The front panel of a battery pack has to be held at its foot, yet come off from the front for service. This part joins it to two rails that run front to back. The datum is the middle of the panel's back face, at the level of the rails' upper surface.

- Panel: 2 mm thick, held by three M4 screws from the front at x = -69, 0 and 69, 9 mm up. The nuts must stay in place when the screws are out.
- Rails: one M6 stud each, at x = ±74, 19 mm behind the panel. The panel's position must be adjustable by about 0.5 mm each way.
- The rails have uprights with inner faces at x = ±102.
- The equipped panel weighs up to 3 kg; cable forces on it are taken elsewhere.
- At rail level, 46 mm behind the panel is free.
- Dry room, 200 a year.

Two faces at right angles have to be joined, so a simple angle does the job. It is laser cut from 2 mm galvanised steel and folded once. At 196 mm long it fits between the rail uprights with 4 mm to spare on each side, and it ties the two rails together at the front.

The upright is 21 mm high and has three 5.4 mm holes for pressed-in M4 nuts, which stay put when the panel is taken off. The holes begin only 2.3 mm above the end of the bend. Cut in the flat they would be pulled out of round, so they are drilled after folding.

The flange reaches 30 mm back, under the nuts on the rail studs. Its two holes are 7.5 mm for M6 studs. That leaves 0.75 mm of play all round, with which the panel is lined up before the nuts are tightened.

The model, in CadQuery:

```python
"""Panel sill. Angle across the lower rails; the panel's three lowest screws go into its clinch nuts."""

import cadquery as cq

SIDES = (-1, 1)
CLINCH_NUT = {3: (6.3, 1.5, 4.2), 4: (7.9, 2, 5.4)}  # body, height, shank
RAIL_T, RAIL_BEND_R = 2, 2
STUD_X = 74
TIER_HOLE_D = 7.5
END_X, END_Z = (-69, 0, 69), 11
SILL_W, SILL_H, SILL_REACH, SILL_STUD_Y = 196, 21, 30, 19  # angle that carries the panel

bend = RAIL_BEND_R + RAIL_T  # outer radius
sill = (
    cq.Workplane("YZ")
    .moveTo(SILL_REACH, 0)
    .lineTo(bend, 0)
    .tangentArcPoint((0, bend), relative=False)
    .lineTo(0, SILL_H)
    .lineTo(RAIL_T, SILL_H)
    .lineTo(RAIL_T, bend)
    .tangentArcPoint((bend, RAIL_T), relative=False)
    .lineTo(SILL_REACH, RAIL_T)
    .close()
    .extrude(SILL_W / 2, both=True)
)
nut_holes = (
    cq.Workplane("XZ")
    .pushPoints([(x, END_Z - RAIL_T) for x in END_X])
    .circle(CLINCH_NUT[4][2] / 2)
    .extrude(-RAIL_T)
)
stud_holes = (
    cq.Workplane("XY")
    .pushPoints([(s * STUD_X, SILL_STUD_Y) for s in SIDES])
    .circle(TIER_HOLE_D / 2)
    .extrude(RAIL_T)
)

result = sill.cut(nut_holes).cut(stud_holes)
```
